Under the hot end of a glue head, hands and cloth must be kept off a manifold at 150 °C and its leads; a wall of 1 mm stainless sheet already stands round them and lacks a bottom. Seen from above, with the nozzle's axis as zero, the wall's inside runs from x = -55 to 70 mm and from y = -87 to 45 mm, with the corner at (70, -87) cut off by 30 mm each way and the side at x = -55 open; its lower edge is 12 mm above the nozzle's tip. The nozzle's hexagon, 14 mm across flats, passes through at that height and is unscrewed from below, the 22 mm wide valve body starts 14 mm above the tip, and 200 machines a year need one each.

A flat plate inside the wall's lower edge closes the box. I choose the wall's own 304 sheet, 1 mm thick: it welds to it, needs no coating that glue or heat could spoil, and conducts heat poorly for a metal.

The outline follows the wall's inside, 125 x 132 mm with the 30 mm corner cut, and the three corners where the wall is bent are rounded by 1 mm to match. The plate then lies at 12 to 13 mm above the tip, 1 mm under the valve body.

The one opening is a 26 mm hole on the nozzle's axis. It leaves about 4.9 mm round the hexagon's corners for a socket, so the nozzle can be changed with the guard on, and it hides most of the hot parts above.

Laser cutting gives outline and hole in one step, and the plate needs no bend.

CAD program (build123d, mm):

```python
"""Guard floor. The nozzle's axis stands at x = NOZZLE_X = 323, y = 0; z = 0 is the plate's underside, 12 mm above the nozzle's tip."""

from collections import namedtuple
from build123d import *

GLASS_Y = -55
Guide = namedtuple("Guide", "w h waist screw head sink top gap wide long steel along across deep")
SIZE_15 = Guide(15, 15, 11, 4, 7.5, 5.3, 28, 4.3, 34, 61.4, 39.4, 26, 26, 5)
BRIDGE_X = 165
BEAM = 70
HEAD_Y = GLASS_Y
FACE_X = BRIDGE_X + BEAM / 2 + SIZE_15.top
FACE_T = 12
SLIDE_X = FACE_X + FACE_T + SIZE_15.top
SLIDE_T = 10
SLIDE_Y = (-22, 45)
INSULATOR_T = 8
MANIFOLD = 74
VALVE_BACK = 10
NOZZLE_X, HOT_Y = SLIDE_X + SLIDE_T + INSULATOR_T + MANIFOLD / 2, HEAD_Y - VALVE_BACK - MANIFOLD / 2
GUARD_T = 1
GUARD_AIR = 3
GUARD_X = 393
GUARD_BEVEL = 30
GUARD_HOLE = 26
GUARD_Y = (HOT_Y - MANIFOLD / 2 - GUARD_AIR - HEAD_Y, SLIDE_Y[1])  # inside, from the nozzle
ADD, CUT = Mode.ADD, Mode.SUBTRACT
XY = Plane.XY
CENTRE = [(0, 0)]


def span(size):
    """A size is a pair of coordinates, or a width about 0."""
    return sorted(size) if isinstance(size, (tuple, list)) else (-size / 2, size / 2)


def pad(sketch, reach, plane, mode):
    """Extrudes a sketch between two coordinates on the axis square to its plane."""
    (start, end), way = span(reach), sum(plane.z_dir)
    extrude(plane.offset(start * way) * sketch.sketch, end - start, dir=plane.z_dir * way, mode=mode)


def rod(d, reach, at=CENTRE, plane=XY, mode=ADD):
    with BuildSketch() as sketch, Locations(*at):
        Circle(d / 2)
    pad(sketch, reach, plane, mode)


def hole(d, reach, at=CENTRE, plane=XY):
    rod(d, reach, at, plane, CUT)


def prism(outline, reach, plane=XY, mode=ADD):
    """Extrudes an outline; a third number rounds that corner."""
    with BuildSketch() as sketch:
        Polygon(*[corner[:2] for corner in outline], align=None)
        for u, v, *r in outline:
            if any(r):
                fillet(sketch.vertices().sort_by_distance((u, v, 0))[0], r[0])
    pad(sketch, reach, plane, mode)


def guard_outline():
    near, far = GUARD_Y
    return [(SLIDE_X, far), (GUARD_X, far, GUARD_T), (GUARD_X, near + GUARD_BEVEL, GUARD_T), (GUARD_X - GUARD_BEVEL, near, GUARD_T), (SLIDE_X, near)]


with BuildPart() as part:
    prism(guard_outline(), (0, GUARD_T))
    hole(GUARD_HOLE, (0, GUARD_T), [(NOZZLE_X, 0)])

result = part.part
```
